A servo motor stands upright on a coupling housing that is too small for its bolts. This plate joins the two. Datum: the motor's axis.

- Below: a housing reaching 50 mm to left and right of the axis, 49 mm back and 40 mm forward, with a 62 mm centring recess 3.5 mm deep and M5 threads at (±38, ±12)
- Above: motor flange 102 mm square and 12 mm thick, pilot 95 mm diameter and 3 mm long, four M8 screws, 25 mm long, on a 115 mm circle
- The motor is lowered with its coupling half fitted, 55 mm in diameter
- 13.7 Nm peak torque; about 7 kg of motor on top
- 400 needed a year

The motor's bolts lie 40.7 mm from the axis each way, just past the housing's front edge, so the plate has to overhang. It is 102 mm square like the motor, milled from 6061-T6 because the two centring diameters must run true to each other.

Below, a spigot 3 mm long enters the 62 mm recess with 0.04 mm of play. Above, a 95 mm recess, 3.5 mm deep, takes the pilot with 0.5 mm to spare at the bottom. A 58 mm hole lets the coupling half through with 1.5 mm all round.

The plate's own four M5 sit under the motor's pilot, so they are countersunk into the recess floor. The M8 threads go right through: 14 mm of thickness takes the 13 mm of screw left below the motor's flange. At a radius of 39.8 mm, the M5 hold over 160 Nm by friction, far above 13.7.

The part in FreeCAD (millimetres):

```python
"""Y motor plate."""

import math
import FreeCAD as App
import Part
from FreeCAD import Vector

CLEAR = {2: 2.4, 2.5: 2.9, 3: 3.4, 4: 4.5, 5: 5.5, 6: 6.6, 8: 9}
LEAD_IN = 0.5
PILOT_PLAY = 0.04
OPENING_D = 62
Y_HOUSING_BORE = 58
Y_MOTOR_PLATE_T = 14
SPIGOT_L = 3
Y_MOTOR_PLATE_SCREWS = [(i * 38, k * 12) for i in (-1, 1) for k in (-1, 1)]
SIDES = (-1, 1)


class Y_MOTOR:
    side = 102
    corner = 10
    pilot = 95
    pilot_l = 3
    circle = 115
    bolt = 8


def bore(*steps, lead=0):
    """The room of a stepped hole, from (diameter, depth) pairs."""
    parts, above = [], lead
    if lead:
        r = steps[0][0] / 2
        parts.append(Part.makeCone(r, r + lead, lead, Vector(0, 0, -lead)))
    for d, depth in steps:
        parts.append(Part.makeCylinder(d / 2, depth - above, Vector(0, 0, -depth)))
        above = depth
    room = parts[0]
    for part in parts[1:]:
        room = room.fuse(part)
    return room


def countersunk(size, through):
    return bore((CLEAR[size], through), lead=(2.24 * size + 0.2 - CLEAR[size]) / 2)


def holes(shape, room, points):
    for point in points:
        shape = shape.cut(room.translated(Vector(*point)))
    return shape


def spigot(d, length, play=PILOT_PLAY):
    """A pilot below z = 0 that enters a recess of diameter d."""
    d -= play
    body = Part.makeCylinder(d / 2, length - LEAD_IN, Vector(0, 0, LEAD_IN - length))
    tip = Part.makeCone(d / 2 - LEAD_IN, d / 2, LEAD_IN, Vector(0, 0, -length))
    return body.fuse(tip)


def bolts(motor):
    reach = round(motor.circle / math.sqrt(8), 2)
    return [(i * reach, k * reach) for i in SIDES for k in SIDES]


def make_y_motor_plate():
    t, floor = Y_MOTOR_PLATE_T, Y_MOTOR_PLATE_T - Y_MOTOR.pilot_l - 0.5
    side = Y_MOTOR.side
    plate = Part.makeBox(side, side, t, Vector(-side / 2, -side / 2, 0))
    corners = [e for e in plate.Edges if abs(e.CenterOfMass.z - t / 2) < 1e-6]
    plate = plate.makeFillet(Y_MOTOR.corner, corners)
    plate = plate.fuse(spigot(OPENING_D, SPIGOT_L))
    plate = holes(plate, bore((Y_MOTOR.pilot, t - floor), (Y_HOUSING_BORE, t + SPIGOT_L), lead=LEAD_IN), [(0, 0, t)])
    plate = holes(plate, bore((Y_MOTOR.bolt, t)), [(x, y, t) for x, y in bolts(Y_MOTOR)])
    plate = holes(plate, countersunk(5, floor), [(x, y, floor) for x, y in Y_MOTOR_PLATE_SCREWS])
    return plate.removeSplitter()


result = make_y_motor_plate()
Part.show(result)
```
